Datum: the rear side of the bearing that carries a hollow robot shaft; forward is positive.
- Job: drive that shaft from a motor's pinion, and carry the rear end of a second shaft that turns inside it at another speed.
- Shaft: 55 mm seat from −29 to 0, with an 8 mm key centred at −14. The part also locates the bearing's inner ring. That bearing is 55 × 90 × 18, and the circlip behind its outer ring, from −3 to 0, leaves 72 mm free.
- Pinion: 28 teeth, module 2, from −67 to −45, on an axis 96 mm away.
- Inner shaft: its 40 × 68 × 15 bearing lies from −54 to −39, with a 45 × 60 × 7 lip seal from −38 to −31. The bearing must be held against coming out rearward.
- The next gear's hub, 64 mm thick, ends at −72. A 52 mm neck goes on to −54.
- Duty: 71 N m at peak, 1,300 rpm, in grease.
- 1,500 a year.

Centres of 96 mm and a 28-tooth pinion fix 68 teeth. I make the gear of 16MnCr5: turned, broached, hobbed and case-hardened, with its bore ground and its flanks honed from that bore. The peak tooth force is 71 / 0.068 = 1,040 N, which bends a 20 mm wide tooth with about 60 MPa. The pinion is 1 mm wider on each side, so small errors along the axis don't matter.

The gear is also a bearing housing. From the rear it has a 68 mm seat with a circlip groove, then a 60 mm bore for the seal, then the 55 mm bore. That one is shrunk on by about 0.04 mm and has a keyway, which is filled with sealant at assembly, or grease would get round the seal.

The hub is 80 mm round the bearing and seal, which leaves 6 mm of wall over the bearing's seat. It narrows to 68 mm and ends against the carrying bearing's inner ring.

The part in CadQuery (millimetres):

```python
"""J4 gear. J4 is the hollow shaft, and J5 the one inside it. z = 0 is the gear's rear face, at -66 from the brief's datum; z points forward."""

from math import acos, cos, degrees, pi, radians, sin, tan
import cadquery as cq


def polar(r, angle):
    return (r * cos(radians(angle)), r * sin(radians(angle)))


KEY_WIDE, KEY_HUB = 8, 2.1
CIRCLIP_GROOVE = (71, 2.65)  # DIN 472 for a bore of 68: the groove's diameter and width
LEAD_IN = 0.5  # chamfer on turned ends and bores
PRESS = 0.03  # a gear's bore is this much under size, and this gear's shaft is SNUG over: the fit carries its peak torque twice over, and the key secures it
SNUG = 0.012  # k5 and N7 bearing seats
MODULE, BACKLASH = 2, 0.08  # off each finished tooth; after hardening the flanks are honed from the ground bore, to ISO 1328 grade 6, for up to 16 m/s
TEETH = 68
TIP, WIDTH, LENGTH = 140, 20, 66  # the toothed rim's diameter and width, and the whole gear's length


def half_tooth(module, teeth, backlash, r):
    """Half the angle that an involute tooth takes at a radius."""
    pitch = module * teeth / 2

    def involute(radius):
        angle = acos(min(1, pitch * cos(radians(20)) / radius))
        return tan(angle) - angle

    return degrees((pi * module / 2 - backlash) / (2 * pitch) + involute(pitch) - involute(r))


def flank(module, teeth, backlash):
    """(radius, half angle of the tooth) at the root, on its way and at the tip."""
    pitch = module * teeth / 2
    tip, root = pitch + module, pitch - 1.25 * module
    return [(r, half_tooth(module, teeth, backlash, r)) for r in (root, 0.57 * root + 0.43 * tip, tip)]


def toothed(sketch, teeth):
    """Draws the outline of the teeth on a workplane."""
    curve = flank(MODULE, teeth, BACKLASH)
    root, foot = curve[0]
    sketch = sketch.moveTo(*polar(root, -foot))
    for k in range(teeth):
        a = 360 * k / teeth
        rising = [polar(r, a - w) for r, w in curve]
        falling = [polar(r, a + w) for r, w in curve[::-1]]
        sketch = (
            sketch.threePointArc(rising[1], rising[2])
            .lineTo(*falling[0])
            .threePointArc(falling[1], falling[2])
        )
        if k < teeth - 1:
            sketch = sketch.lineTo(*polar(root, a + 360 / teeth - foot))
    return sketch.close()


seat = (68 - SNUG) / 2
bore = (55 - PRESS) / 2

# (radius, z) of the turned blank, with a lead-in on each edge that stands out
outer = [
    (TIP / 2 - LEAD_IN, 0), (TIP / 2, LEAD_IN), (TIP / 2, WIDTH - LEAD_IN), (TIP / 2 - LEAD_IN, WIDTH),
    (40, WIDTH), (40, 42 - LEAD_IN), (40 - LEAD_IN, 42),
    (34, 42), (34, LENGTH - LEAD_IN), (34 - LEAD_IN, LENGTH),
]
inner = [
    (seat + LEAD_IN, 0), (seat, LEAD_IN), (seat, 27),
    (30 + LEAD_IN, 27), (30, 27 + LEAD_IN), (30, 35),
    (bore + LEAD_IN, 35), (bore, 35 + LEAD_IN), (bore, LENGTH - LEAD_IN), (bore + LEAD_IN, LENGTH),
]
blank = cq.Workplane("XZ").polyline(outer + inner[::-1]).close().revolve(360, (0, 0), (0, 1))

# For the circlip on a bearing's outer ring
groove_diameter, groove_width = CIRCLIP_GROOVE
groove = (
    cq.Workplane("XY", origin=(0, 0, 12 - groove_width))
    .circle(groove_diameter / 2)
    .circle(33)
    .extrude(groove_width)
)

tooth_gaps = toothed(cq.Workplane("XY").circle(TIP / 2 + 1), TEETH).extrude(WIDTH)

keyway = cq.Workplane("XY").box(bore + KEY_HUB, KEY_WIDE, LENGTH, centered=(False, True, False))

result = blank.cut(groove).cut(tooth_gaps).cut(keyway)
```
